All supplies of a robot arm enter through one panel at the back of its base. Positions are from the panel's middle.

- The base has a flat rim about 100 × 90, with an 86 × 76 opening whose corners have a 22 radius. M4 threads lie at (±41, ±36), and a rubber gasket goes between.
- Two round sockets: flange 33.3 square, four M3 screws on a 27 square, body 28.6 across.
- An air union with an M8 × 0.75 thread; its nut behind is 13 across flats.
- An earth bar inside, 8 × 68, with two M4 screws 60 apart.
- An M4 earth terminal outside.
- Plugs are pushed and pulled by hand, and the panel must conduct to earth.
- Fitters work from outside only, once it is closed.
- Oil mist; 300 a year.

With the inside out of reach, the sockets' screws should need no nuts. I make the panel of 3 mm steel and tap it: M3 gets six turns of thread and M4 four, and steel holds them better than aluminium would at this thickness. Steel also carries the earth. The laser cuts outline and large holes, the threads are tapped in a jig, and the plate is zinc plated.

It measures 96 × 86, which covers the gasket's land and stays inside the rim, with four 4.5 holes for its screws.

The sockets go through 29 mm holes at (12, 21) and (12, -21), one above the other, so their flanges stand 8.7 mm apart. This leaves a strip on the left for the rest. The earth bar's threads are at (-21, ±30). The air union has an 8.4 hole at (-34, 16), where its nut clears both the bar and the opening's edge. The outside earth terminal is an M4 thread at (-34, -16).

The model, in build123d:

```python
"""Connector plate."""

from collections import namedtuple
from functools import cache
from build123d import *

CLEARANCE = {3: 3.4, 4: 4.5, 5: 5.5, 8: 8.4, 10: 11}
PITCH = {3: 0.5, 4: 0.7, 5: 0.8, 6: 1, 8: 1.25, 10: 1.5}
REAR_BOX_X = 130
REAR_BOX_Z = (20, 110)
PANEL, PANEL_SHEET, PANEL_SCREWS = (96, 86), 3, (82, 72)  # the connector plate
PLUGS, PANEL_AIR, PANEL_EARTH = [(12, 21), (12, -21)], (-34, 16), (-34, -16)
BAR_X = -21
BAR_SCREWS = 60
PLUG_HOLE = 29
PLUG_SCREWS = 27
AIR_M = 8


def turned(profile, plane=Plane.XY):
    """A solid of revolution about a plane's normal, from (radius, height) corners."""
    face = Face(Wire.make_polygon([plane.from_local_coords((r, 0, z)) for r, z in profile]))
    return Solid.revolve(face, 360, Axis(plane.origin, plane.z_dir))


Holes = namedtuple("Holes", "name plane points d depth kind above fine", defaults=("drill", 0, 0))


def mirrored(points):
    return [(x, side * y) for x, y in points for side in (1, -1)]


def corners(w, h):
    return mirrored([(w / 2, h / 2), (-w / 2, h / 2)])


def tap_drill(m, fine=0):
    return m - fine if fine else {8: 6.8}.get(m, round(m - PITCH[m], 1))


def drill(*patterns):
    """Cuts these holes out of the part being built. Threads are plain, at the major diameter."""
    for holes in patterns:
        r, foot = holes.d / 2, -holes.depth
        profile = [(0, holes.above), (r, holes.above), (r, foot), (0, foot)]
        if holes.kind == "tap":
            core, end = tap_drill(holes.d) / 2, foot - 2 * PITCH[holes.d]
            profile[3:] = [(core, foot), (core, end), (0, end - 0.36 * core)]
        elif holes.kind == "sink":  # for an ISO 10642 head
            bore = CLEARANCE[holes.d] / 2
            profile[1:3] = [(1.12 * holes.d, 0), (bore, bore - 1.12 * holes.d), (bore, foot)]
        elif holes.kind == "ream":
            profile[3:] = [(r - 0.1, foot), (r - 0.1, foot - 1), (0, foot - 1 - 0.36 * r)]
        add([turned(profile, holes.plane.shift_origin(holes.plane.from_local_coords(p))) for p in holes.points], mode=Mode.SUBTRACT)


PANEL_PLANE = Plane((REAR_BOX_X, 0, sum(REAR_BOX_Z) / 2), x_dir=(0, 1, 0), z_dir=(1, 0, 0))
PANEL_HOLES = Holes("connector plate screws", PANEL_PLANE, corners(*PANEL_SCREWS), 4, 10, "tap")
PANEL_TOP = Plane.XY.offset(PANEL_SHEET)
PLUG_TAPS = Holes("socket screws", PANEL_TOP, [(x + u, y + v) for x, y in PLUGS for u, v in corners(PLUG_SCREWS, PLUG_SCREWS)], 3, PANEL_SHEET, "tap through")
BAR_HOLES = mirrored([(BAR_X, BAR_SCREWS / 2)])
PANEL_TAPS = [PLUG_TAPS, Holes("earth screws", PANEL_TOP, [PANEL_EARTH, *BAR_HOLES], 4, PANEL_SHEET, "tap through")]


@cache
def connector_plate_blank():
    with BuildSketch() as blank:
        RectangleRounded(*PANEL, 4)
        with Locations(*PANEL_HOLES.points):
            Circle(CLEARANCE[4] / 2, mode=Mode.SUBTRACT)
        with Locations(*PLUGS):
            Circle(PLUG_HOLE / 2, mode=Mode.SUBTRACT)
        with Locations(PANEL_AIR):
            Circle(CLEARANCE[AIR_M] / 2, mode=Mode.SUBTRACT)
    return blank.sketch.face()


@cache
def make_connector_plate():
    with BuildPart() as plate:
        extrude(connector_plate_blank(), amount=PANEL_SHEET)
        drill(*PANEL_TAPS)
    return plate.part


result = make_connector_plate()
```
